- Swings a folded detector pack of 0.2 kg by 180° away from a satellite's side, once in orbit and some 30 times on the ground.
- Datum: hinge axis along x; y toward the detector, z outward when open.
- Two 3 mm pins. Fixed lugs, 3 mm in radius, at x ±(13.8 to 17.3) and ±(37.5 to 41); springs fill x ±(17.6 to 31.1). Their moving legs, at x -18 and 30.7, press down at z -2.4 and end at y 8.
- Open stop: ledges at x ±(22 to 34), y 6 to 10, top at z -4.4.
- The detector's 1 mm board rests at z -2.4 from y 9, with M2 screws at y 13.5, x ±7 and ±21. Its full width begins at y 19.
- Damper shaft on the axis: 3 mm with flats 2 apart, reaching from x -5 to -2.4.
- Folded, the dispenser's wall is at z -5.5.
- Springs give 87 mNm at most.
- Four a year.

The board's seat and the stop are 2 mm apart in height, so a flat plate 2 mm thick fills that space: the detector is screwed to its top and its underside lands on the ledges. It is 82 mm wide and ends at y 18, 1 mm before the board widens. The plate begins at y 4.2, which lets it swing past the 3 mm fixed lugs with 1.2 mm to spare.

Two lugs, 6 mm wide, carry the pins at x 31.4 to 37.4. They stand outside the springs and 0.1 mm from the outer fixed lugs. Their bores are 3.05 mm, with a lead-in from outside.

A third lug, 2.6 mm wide, has a slot of 2.1 mm, open at the top. It slips over the damper's flats, so the damper needs no coupling.

I mill it from 7075 and hard anodise it for the sliding pins. Plate, lugs and slot are all cut from the top, and only the pin bores need two more positions, one from each end.

The model, in build123d:

```python
"""Detector yoke. Carries the detector's board, and lands on the bracket's ledges at 180 degrees. Its slotted lug turns the damper."""

import math
from build123d import *

LEAF_X = 282
LEAF_L = 222
YOKE_PIN = (3, 24, 2, 3.5)
PIN_PLAY = 0.05
LEAD_IN = 0.3
YOKE_X, YOKE_R, YOKE_FACE, YOKE_T, YOKE_W = 152, 3, -2.4, 2, 82
YOKE_LUG = (31.4, 37.4)
YOKE_SCREWS = [(x, 13.5) for x in (-21, -7, 7, 21)]
DAMPER = 8
DAMPER_SHAFT = (3, 2)
DAMPER_LUG = (-5, -2.4)
CUT, UP, DOWN = Mode.SUBTRACT, (Align.CENTER, Align.CENTER, Align.MIN), (Align.CENTER, Align.CENTER, Align.MAX)


def patch(x0, x1, y0, y1, r=0, mode=Mode.ADD):
    """A rectangle between its sides, in the open sketch."""
    with Locations(((x0 + x1) / 2, (y0 + y1) / 2)):
        if r:
            RectangleRounded(abs(x1 - x0), abs(y1 - y0), r, mode=mode)
        else:
            Rectangle(abs(x1 - x0), abs(y1 - y0), mode=mode)


def discs(spots, d, mode=CUT):
    with Locations(*spots):
        Circle(d / 2, mode=mode)


def round_off(sketch, r, corners):
    fillet([sketch.vertices().sort_by_distance((*c, 0))[0] for c in corners], r)


def holes(face, spots, d, depth, sink=0, angle=90):
    """Holes down from a plane, countersunk to the diameter sink."""
    with Locations(face), Locations(*spots):
        Cylinder(d / 2, depth, align=DOWN, mode=CUT)
        if sink:
            Cone(d / 2, sink / 2, (sink - d) / 2 / math.tan(math.radians(angle / 2)), align=DOWN, mode=CUT)


def level(z):
    return Plane.XY.offset(z)


def lugs(spans, r, foot, overhung=False):
    """Round-topped lugs about the X axis, standing on the height foot; an overhung one stands on its +Y half only."""
    for x0, x1 in spans:
        with BuildSketch(Plane.YZ.offset(x0)) as lug:
            Circle(r)
            patch(0 if overhung else -r, r, foot, 0)
        extrude(Plane.YZ.offset(x0) * lug.sketch_local, x1 - x0)


def both_ends(spans):
    return [span for x0, x1 in spans for span in ((-x1, -x0), (x0, x1))]


def yoke_bores(inner, outer, d, lead_in=LEAD_IN):
    for s in (-1, 1):
        holes(Plane((s * outer, 0, 0), z_dir=(s, 0, 0)), [(0, 0)], d, outer - inner, lead_in and d + 2 * lead_in)


foot, neck, reach = YOKE_FACE - YOKE_T, YOKE_R + 1.2, LEAF_X - LEAF_L / 2 - YOKE_X - 1
spans = [*both_ends([YOKE_LUG]), DAMPER_LUG]
with BuildPart() as yoke:
    with BuildSketch(level(foot)) as outline:
        patch(-YOKE_W / 2, YOKE_W / 2, neck, reach, 2)
        for x0, x1 in spans:
            patch(x0, x1, -YOKE_R, neck)
        round_off(outline, 1, [(x, neck) for span in spans for x in span])
        discs(YOKE_SCREWS, 2)
    extrude(amount=YOKE_T)
    lugs(spans, YOKE_R, foot)
    with Locations((sum(DAMPER_LUG) / 2, 0, -DAMPER_SHAFT[0] / 2 - 0.2)):
        Box(DAMPER, DAMPER_SHAFT[1] + 2 * PIN_PLAY, 2 * YOKE_R, align=UP, mode=CUT)
    yoke_bores(*YOKE_LUG, YOKE_PIN[0] + PIN_PLAY)

result = yoke.part
```
